- Covers a cup that catches droplets and foam between a sewage bucket and a suction fan.
- Datum: centre of the lid's underside, z up; mm.
- Cup: oval mouth 112 × 60 outside, corner radius 27, in a flange 126 × 76 with corner radius 7. Its floor lies 69 below the datum at the wall and falls to 76 at a drain at (26, 0). A sponge gasket 4 wide lies on its wall. Stops 1.6 high surround four screws at (±56, ±31).
- Hoses: 25 bore, from above; air in at (23, 0), out at (−23, 0).
- Float: loose ball, 30 across, below the outlet. It must rise freely and shut it when the cup fills.
- Sensors: a vacuum sensor with a 6 mm bung at (−3, −19) and a level probe with a 12 mm bung at (−1, 19).
- Vacuum 13 kPa; damp, foul air.
- 3,000 a year.

Four screws stand far apart along a soft gasket, so the lid must not bow between them. Its 2.5 mm plate carries an upright rim over the gasket, 16 mm high and 2 mm thick. Vacuum adds 0.013 × 6,090 mm² = 79 N, pulling the lid down onto its seal.

PP resists the damp, foul air. All features point straight up or down, so the mould needs no slides.

Between inlet and outlet hangs a baffle 50 mm wide and 38 mm deep. Most of the air must dive under it and turn, and droplets carry on into the cup. Four ribs, 58 mm long, form a cage round the ball with about 1 mm of play. The outlet's mouth is 22 mm across, so the 30 mm ball seats in it, and suction then holds it there with about 5 N.

The spigots are 26 mm for the 25 mm hoses and 22 mm long, room for a clip. Raised seats give both sensor bungs enough length to grip.

The part in CadQuery (millimetres):

```python
"""Separator lid. Inlet, baffle, the seats of vacuum sensor and level probe, and an outlet that the float shuts when the cup fills.
The rim over the gasket keeps it squeezed between the screws."""

import math
import cadquery as cq

UP = (0, 0, 1)
DOWN = (0, 0, -1)
SIDES = (1, -1)
THIN_WALL = 2.5
DEEP_DRAFT = 0.6
CLEAR_D = 4.8
DUCTS = [(-17, 34, 41), (23, 22, 30)]  # only the 23 is used here: each hose's distance from the lid's centre
PROBE_D = 12
SEPARATOR_SIZE = (112, 60)
SEPARATOR_PORT = DUCTS[1][0]
SEPARATOR_SCREWS = [(s * 56, t * 31) for s in SIDES for t in SIDES]
SEPARATOR_R = 27
SEPARATOR_RIM = 1.5
SEPARATOR_RIM_T = 2
SEPARATOR_RIM_H = 16
VACUUM_AT = (-3, -19)
VACUUM_D = 6
VACUUM_SEAT = 8
FULL_AT = (-1, 19)
PROBE_SEAT = 7
AIR_SPIGOT = 26
SPIGOT_L = 22


def oblong(w, h, r):
    return cq.Sketch().rect(w, h).vertices().fillet(r)


def post(d, h, x, y, z=0, way=UP):
    """A round boss or core pin that narrows from its start."""
    return cq.Solid.makeCone(d / 2, d / 2 - slope(h), h, cq.Vector(x, y, z), cq.Vector(*way))


def slope(h, draft=DEEP_DRAFT):
    return h * math.tan(math.radians(draft))


def rib(w, h, length, root):
    """A rib that is w by h at its free edge and thickens toward its root."""
    g = slope(length)
    return root.rect(w + 2 * g, h + 2 * g).extrude(-length, taper=DEEP_DRAFT)


def separator_oval(grow):
    return oblong(SEPARATOR_SIZE[0] + 2 * grow, SEPARATOR_SIZE[1] + 2 * grow, SEPARATOR_R + grow)


top = THIN_WALL + SPIGOT_L
flange = (
    cq.Workplane("XY")
    .rect(SEPARATOR_SIZE[0] + 14, SEPARATOR_SIZE[1] + 16)
    .extrude(THIN_WALL)
    .edges("|Z")
    .fillet(7)
)
rim = (
    cq.Workplane("XY", origin=(0, 0, THIN_WALL))
    .placeSketch(separator_oval(SEPARATOR_RIM))
    .extrude(SEPARATOR_RIM_H, taper=DEEP_DRAFT)
)
rim_inside = (
    cq.Workplane("XY", origin=(0, 0, THIN_WALL))
    .placeSketch(separator_oval(SEPARATOR_RIM - SEPARATOR_RIM_T))
    .extrude(SEPARATOR_RIM_H, taper=-DEEP_DRAFT)
)
lid = flange.union(rim.cut(rim_inside))

baffle = rib(1.4, 50, 38, cq.Workplane("XY").center(8.5, 0))
cage = rib(4, 1.3, 58, cq.Workplane("XY").center(-SEPARATOR_PORT, 0).polarArray(18.5, 45, 360, 4))
lid = lid.union(baffle).union(cage)

for s in SIDES:
    lid = lid.union(post(AIR_SPIGOT + 0.2, top, s * SEPARATOR_PORT, 0))
    lid = lid.cut(post(AIR_SPIGOT - 3.8, top, s * SEPARATOR_PORT, 0))

lid = lid.union(post(VACUUM_D + 4.4, VACUUM_SEAT, *VACUUM_AT)).union(post(PROBE_D + 5, PROBE_SEAT, *FULL_AT))
lid = lid.cut(post(PROBE_D + 0.06, PROBE_SEAT, *FULL_AT, PROBE_SEAT, DOWN))
lid = lid.cut(post(VACUUM_D + 0.1, VACUUM_SEAT, *VACUUM_AT, VACUUM_SEAT, DOWN))
screws = cq.Workplane("XY").pushPoints(SEPARATOR_SCREWS).circle(CLEAR_D / 2).extrude(THIN_WALL)

result = lid.cut(screws)
```
